A robot shows its status by a band of coloured light across each end, and this part turns a row of separate LEDs into that band. The LED strip is stuck to a flat upright wall, 250 mm wide; it is 230 mm long and 16 mm high, with a light every 33 mm. Take the wall's face and the strip's centre line as datum. Two M3 threads in the wall lie 20.5 mm below the line and 70 mm to either side of the middle. A lower cover ends 17 mm below the line, at least 12 mm out from the wall, and should hide the fixing; an upper cover begins 20 mm above it. A safety scanner looks along the wall 24 mm out, and its view must stay free. Use is indoors, with warming from the LEDs. The yearly number is 1,000.

The section is the same all along, so I extrude it in acrylic and saw it to 240 mm, which covers the strip and stays within the wall.

It is a channel with 2 mm walls, open toward the wall. It stands 14 mm out, 10 mm inside the scanner's line of sight. The front's inner face is 12 mm from the wall, which gives the light of each LED room to spread; how even the band looks at a 33 mm pitch has to be tried. The channel runs from 16 mm below the line to 15 mm above it, so it clears both covers.

A flat foot, 2 mm thick, runs on down behind the lower cover's edge and takes the screws out of sight. Acrylic grows about 0.4 mm over the 140 mm between the screws for 40 K. The holes are 4.5 mm for M3 screws, so it can move without cracking.

The model, in build123d:

```python
"""End diffuser. The wall's face is y = 0, with y outward; the LED strip's centre line runs along x at z = 195."""

import math
from build123d import *

CLEAR = {3: 3.4, 4: 4.5, 5: 5.5, 6: 6.6, 8: 9, 10: 11}  # ISO 273 medium
LIGHT_Z, LIGHT_DEPTH, LIGHT_WALL, LIGHT_FOOT_Z, LIGHT_SCREW_Z = (179, 210), 14, 2, 170, 174.5
END_LIGHT = 240
PORT = (0, 1, 0)
HANGING = (Align.CENTER, Align.CENTER, Align.MAX)


def facing(origin, normal, across=None):
    """The place at origin whose z is normal."""
    return Plane(origin=origin, x_dir=across, z_dir=normal).location


def outline(corners, inset=0.0):
    """The face within corners (x, y) or (x, y, radius), drawn in all round by inset."""
    points, path = [Vector(c[0], c[1]) for c in corners], []
    for k, corner in enumerate(corners):
        come, go = (points[k] - points[k - 1]).normalized(), (points[(k + 1) % len(points)] - points[k]).normalized()
        turn = math.atan2(come.cross(go).Z, come.dot(go))
        inward = Vector(-(come + go).Y, (come + go).X).normalized()
        tip = points[k] + inward * (inset / math.cos(turn / 2))
        radius = corner[2] - math.copysign(1, turn) * inset if len(corner) > 2 and corner[2] else 0
        lead, rise = radius * math.tan(abs(turn) / 2), math.copysign(radius / math.cos(turn / 2) - radius, turn)
        path.append((tip - come * lead, tip + inward * rise, tip + go * lead))
    edges = []
    for before, (start, middle, end) in zip(path[-1:] + path, path):
        if (start - before[2]).length > 1e-6:
            edges.append(Edge.make_line(before[2], start))
        if (end - start).length > 1e-6:
            edges.append(Edge.make_three_point_arc(start, middle, end))
    return Face(Wire(edges))


def drill(places, d, depth):
    """Holes that run from each place along its -z, as a screw's shank does."""
    with Locations(*places):
        Cylinder(d / 2, depth, align=HANGING, mode=Mode.SUBTRACT)


def light_screws(length):
    """One near each end of a diffuser's foot, and one in the middle of a long one."""
    return [facing((s * (length / 2 - 50), LIGHT_WALL, LIGHT_SCREW_Z), PORT) for s in ((1, 0, -1) if length > END_LIGHT else (1, -1))]


def diffuser_section():
    """A channel that is open toward the wall, on a foot that the lower cover hides."""
    (low, high), t, deep = LIGHT_Z, LIGHT_WALL, LIGHT_DEPTH
    return outline([(0, LIGHT_FOOT_Z), (t, LIGHT_FOOT_Z), (t, low, 1), (deep, low, 3), (deep, high, 3), (0, high), (0, high - t), (deep - t, high - t, 1), (deep - t, low + t, 1), (0, low + t, 3)])


length = END_LIGHT

with BuildPart() as diffuser:
    extrude(Plane.YZ * diffuser_section(), length / 2, both=True)
    drill(light_screws(length), CLEAR[4], LIGHT_WALL)  # a size over, for the acrylic to grow

result = diffuser.part
```
